Between the laminated yoke of a small power transformer and each steel clamp channel lies an insulating sheet, so that the core is earthed at one chosen point only; a second contact could close a loop driven by up to 1.4 V a turn. Take the middle of the yoke's window-side edge as datum, x along the yoke and z across it. The yoke is 70 high; its packets are 200 long outermost and up to 246 behind. The clamp is 80 high and is drawn up by M10 bolts at x ±135. At one of the four places a copper earth strip, 20 wide and 1 thick, comes down at x −87 from z 80 to z 30 and must touch bare core under the clamp's pressure. The assembly is varnished as one. We need 1,200 a year, all alike.

The sheet is squeezed, varnished and never moved again, so pressboard suits it: it insulates, beds on the outermost steel sheet and soaks up varnish. It is cut flat by laser, which makes the notch in the same pass.

Its thickness follows the earth strip. At 1 mm both fill the gap equally, and the clamp presses on strip and liner together.

It is 70 high like the yoke and 246 long like the longest packet. Its ends stay 7 mm short of the clamp bolts' shanks, so it needs no bolt holes.

The notch is 22 wide and runs from z 29 to the outer edge. That gives the strip 1 mm on each side and below. Only one place uses it, but cutting it in all four keeps a single part and makes a mix-up impossible.

CAD program (CadQuery, mm):

```python
"""Regulator liner."""

import cadquery as cq

LINER = 1  # pressboard between yoke and clamp
EARTH_STRIP_W, EARTH_STRIP_DEPTH = 20, 50  # it lies against the yoke in a notch of the liner, so far down from the clamp's top
REG_CHANNEL = (80, 35, 4)
REG_LIMB_X = 80
REG_YOKE_H = 70
REG_STEPS = ((86, 40), (68, 68), (40, 86))  # packets of a limb: width, stack
REG_LINER_L = 2 * REG_LIMB_X + REG_STEPS[0][0]
REG_GEAR_X = (87, 157)  # the earth strip lies so far to the left of the middle as the first says; the second is not used here


def yoke_liner(length, height, clamp, strip_x):
    """Origin: the middle of its edge at the window."""
    notch_z = clamp - EARTH_STRIP_DEPTH - 1
    notch = (
        cq.Workplane("XY", origin=(strip_x, 0, notch_z))
        .box(EARTH_STRIP_W + 2, 2 * LINER, height - notch_z + 1, centered=(True, True, False))
    )
    return (
        cq.Workplane("XY")
        .box(length, LINER, height, centered=(True, True, False))
        .cut(notch)
    )


def make_regulator_liner():
    return yoke_liner(REG_LINER_L, REG_YOKE_H, REG_CHANNEL[0], -REG_GEAR_X[0])


result = make_regulator_liner()
```
